Something has to hold the moving end of the cable carrier out to the side of the lift carriage. This part reaches from the fixed arm's root plate to the carrier's bracket.

Datum: the root plate's front face and lower edge, and the arm's middle plane; y outward, z up. The root plate ends at y 100. A stiffener's outer face stands on it at y 56, from z 0 to 72. The bracket is sheet steel, its front flush with the root plate's. You can fasten to it from y 310 to 378, between z −55 and +56. Further out, the folded forearm passes through at that height. The harness crosses above z +90.

The carrier pulls at y 472, z −156, with up to 100 N in any direction. An earth wire's tag needs an M5 thread at y 205, z +11. One per machine, 60 a year.

Root plate and bracket lie flush, so one flat plate can lap onto both. I cut it from 12 mm S235 by laser and weld it on; nothing needs bending.

At the root it is 32 mm high and laps 44 mm of the root plate, with its end against the stiffener, which gives a third edge to weld. The hardest case is 100 N fore and aft, as the plate is thin that way: 100 × 372 / (32 × 12² / 6) = 48 MPa at the root plate's edge. Up and down it is 18 MPa. Fore and aft, the pull also twists the plate, as it acts 172 mm below the middle of the root: 100 × 172 / (0.26 × 32 × 12²) = 14 MPa of shear. Together that is √(48² + 3 × 14²) = 54 MPa, against a yield of 235.

From y 160 the lower edge slopes down, so the outer end is 87 mm high and gives the thin bracket a long weld. The plate ends at y 374, 4 mm before the forearm's way, and its top at z +32 stays well under the harness. The M5 thread goes straight through the 12 mm.

CAD program (CadQuery, mm):

```python
"""Carrier arm."""

import cadquery as cq

ARM_EARTH = (205, 1790)
ROOT_Z0 = 1779
WEB_T = 12
LOWER_GUSSET_Y = 50
BRACKET_T = 4
BRACKET_NOTCH_Y = 378
BRACKET_NOTCH_Z = (1724, 1835)
CARRIER_ARM_H, CARRIER_ARM_KNEE = 32, 160


def make_carrier_arm():
    """Lapped on the root plate, it reaches out to the carrier's bracket; x outward from the arm's middle plane, y upward from the floor.

    The root plate's lower edge, the brief's z 0, is at y = 1779; the face at z = 12 lies on the root plate.
    """
    y0, y1, z0, z1 = LOWER_GUSSET_Y + WEB_T / 2, BRACKET_NOTCH_Y - BRACKET_T, BRACKET_NOTCH_Z[0], ROOT_Z0 + CARRIER_ARM_H
    return (
        cq.Workplane("XY")
        .polyline([(y0, ROOT_Z0), (CARRIER_ARM_KNEE, ROOT_Z0), (y1, z0), (y1, z1), (y0, z1)])
        .close()
        .extrude(WEB_T)
        .faces(">Z")
        .workplane(origin=(0, 0, WEB_T))
        .pushPoints([ARM_EARTH])
        .hole(5)  # M5, tapped through
    )


result = make_carrier_arm()
```
